Under a drone's battery tray hangs a tank for 7 kg of crop spray at 1.2 kg/l. The datum is the centre of the tray's underside, y forward.

The tray has 5.5 mm holes at x = ±75, y = ±90. Brackets hang 10 mm down outside x = 91, y = 93. From 26 mm down, four legs leave a circle of 160 mm radius; forward, between the front legs, the way is open. The pump's plate is 199 mm below the tray, and a central outlet fitting with a 14 mm spigot takes 22 mm under the tank. The filler neck has a 50 mm spigot, and its 70 mm cap must clear the body, which reaches 155 mm forward overhead. A hard landing triples the weight, to 206 N for the spray alone. It must drain fully and stand sun and chemicals. Make 80 a year.

A closed, seamless tank at 80 a year suits rotational moulding in HDPE, which resists the spray and needs only a simple two-part mould. The grade must be UV-stabilised, as plain HDPE turns brittle in the sun. The wall is 3 mm.

The body is round, about 154 mm in radius at its widest, 56 mm below the tray. The mould parts there, and the sides taper 2 mm in 30 both ways. Up to the filler's seat it holds 5.9 l, or 7.1 kg; the crown is higher and traps air from about 5.7 l, so the last of the 7 kg needs the front raised. The floor falls at about 15° to a central sump, so it drains. The sump ends 162 mm down, which leaves 15 mm under the outlet fitting.

A spout runs forward to a filler centred at y = 196, so the cap clears the body by 6 mm. Four bosses rise to 1 mm under the tray, room for the heads of closed rivet nuts. With the tank's own 0.7 kg they hold 227 N in a hard landing, about 57 N each. The 50, 14 and 7 mm holes are cut afterwards in a jig.

The part in CadQuery (millimetres):

```python
"""Tank. Heights are from the ground; the centre of the tray's underside lies at (0, 0, 318)."""

from math import sqrt
import cadquery as cq

SIDES = (1, -1)
TRAY_Z = 318
TANK_WALL, TANK_PARTING = 3, 262
TANK_R, TANK_SHOULDER, TANK_CROWN = 154, (152, 292), (126, 303)
TANK_TOP, TANK_FLAT_R, TANK_BILGE, TANK_CONE, TANK_EDGE = 311, 30, (152, 232), (116, 194), 4
TANK_BLENDS = {TANK_CONE: 80, TANK_BILGE: 20, (TANK_R, TANK_PARTING): 150, TANK_SHOULDER: 12, TANK_CROWN: 60}
SUMP_D = 32
SUMP_Z = 156
SUMP_TOP = 167
OUTLET_D = 14
FILLER_Y = 196
MOUTH_D = 50
SPOUT_W, SPOUT_TOP, SPOUT_CHIN, SPOUT_ROOT = 69, 281, 257, (90, 208)
TANK_BOSSES = [(sx * 75, sy * 90) for sx in SIDES for sy in SIDES]
BOSS_D, BOSS_FOOT_D, RIVET_NUT_HOLE, RIVET_NUT_HEAD = 22, 30, 7, 1
BOSS_Z = TRAY_Z - RIVET_NUT_HEAD


def near(face, *points):
    """The corners of a face at those points."""
    return [min(face.Vertices(), key=lambda v: (v.Center() - cq.Vector(*point)).Length) for point in points]


def tank_body(inset):
    """The tank's outside, or the room inside a wall of that thickness."""
    half = [(SUMP_D / 2, SUMP_Z), (SUMP_D / 2, SUMP_TOP), TANK_CONE, TANK_BILGE, (TANK_R, TANK_PARTING), TANK_SHOULDER, TANK_CROWN, (TANK_FLAT_R, TANK_TOP)]
    corners = half + [(-r, z) for r, z in reversed(half)]
    profile = cq.Face.makeFromWires(cq.Wire.makePolygon([cq.Vector(*p) for p in corners], close=True))
    for (r, z), radius in {**TANK_BLENDS, half[0]: TANK_EDGE, half[1]: TANK_EDGE}.items():
        profile = profile.fillet2D(radius, near(profile, (r, z), (-r, z)))
    outline = profile.outerWire()
    if inset:
        outline = outline.offset2D(-inset, "intersection")[0]
    right_half = (
        cq.Sketch()
        .face(outline)
        .push([(TANK_R, TANK_TOP / 2)])
        .rect(2 * TANK_R, 2 * TANK_TOP, mode="i")
        .reset()
    )

    rise = (SPOUT_CHIN - SPOUT_ROOT[1]) / (FILLER_Y - SPOUT_ROOT[0])
    lift = inset * (sqrt(1 + rise ** 2) - rise)  # of the sloping floor
    sections = []
    for z, y, taper in ((SPOUT_ROOT[1] + lift, SPOUT_ROOT[0], 2), (SPOUT_CHIN + lift, FILLER_Y, 0.2), (TANK_PARTING, FILLER_Y, 0), (SPOUT_TOP - inset, FILLER_Y, 1)):
        width = SPOUT_W - 2 * inset - taper
        sections.append(cq.Workplane("XY", origin=(0, y / 2, z)).slot2D(y + width, width, 90).val())
    spout = (
        cq.Workplane(obj=cq.Solid.makeLoft(sections, True))
        .faces(">Z")
        .edges()
        .fillet(TANK_EDGE - inset)
    )

    cone = cq.Solid.makeCone(
        BOSS_FOOT_D / 2 - inset,
        BOSS_D / 2 - inset * 0.85,
        BOSS_Z - TANK_SHOULDER[1] - inset,
        pnt=cq.Vector(0, 0, TANK_SHOULDER[1]),
    )
    boss = cq.Workplane(obj=cone).faces(">Z").edges().fillet(TANK_EDGE - inset)

    body = cq.Workplane("XZ").placeSketch(right_half).revolve(360, (0, 0, 0), (0, 1, 0)).union(spout)
    if inset:  # inside, the wall has no sharp edge over the spout
        r, z = TANK_R - inset - 5, SPOUT_TOP - inset - 1
        bevel = (
            cq.Workplane("XZ")
            .polyline([(r, z), (r + 6, z), (r, z + 6)])
            .close()
            .revolve(20, (0, 0, 0), (0, 1, 0))
            .rotate((0, 0, 0), (0, 0, 1), 80)
        )
        body = body.union(bevel)
    for x, y in TANK_BOSSES:
        body = body.union(boss.translate((x, y, 0)))
    return body


mouth = cq.Workplane("XY", origin=(0, FILLER_Y, SPOUT_TOP)).cylinder(3 * TANK_WALL, MOUTH_D / 2)
outlet = cq.Workplane("XY", origin=(0, 0, SUMP_Z)).cylinder(3 * TANK_WALL, OUTLET_D / 2)
rivet_nut_holes = (
    cq.Workplane("XY", origin=(0, 0, BOSS_Z))
    .pushPoints(TANK_BOSSES)
    .cylinder(3 * TANK_WALL, RIVET_NUT_HOLE / 2)
)

result = tank_body(0).cut(tank_body(TANK_WALL)).cut(mouth).cut(outlet).cut(rivet_nut_holes)
```
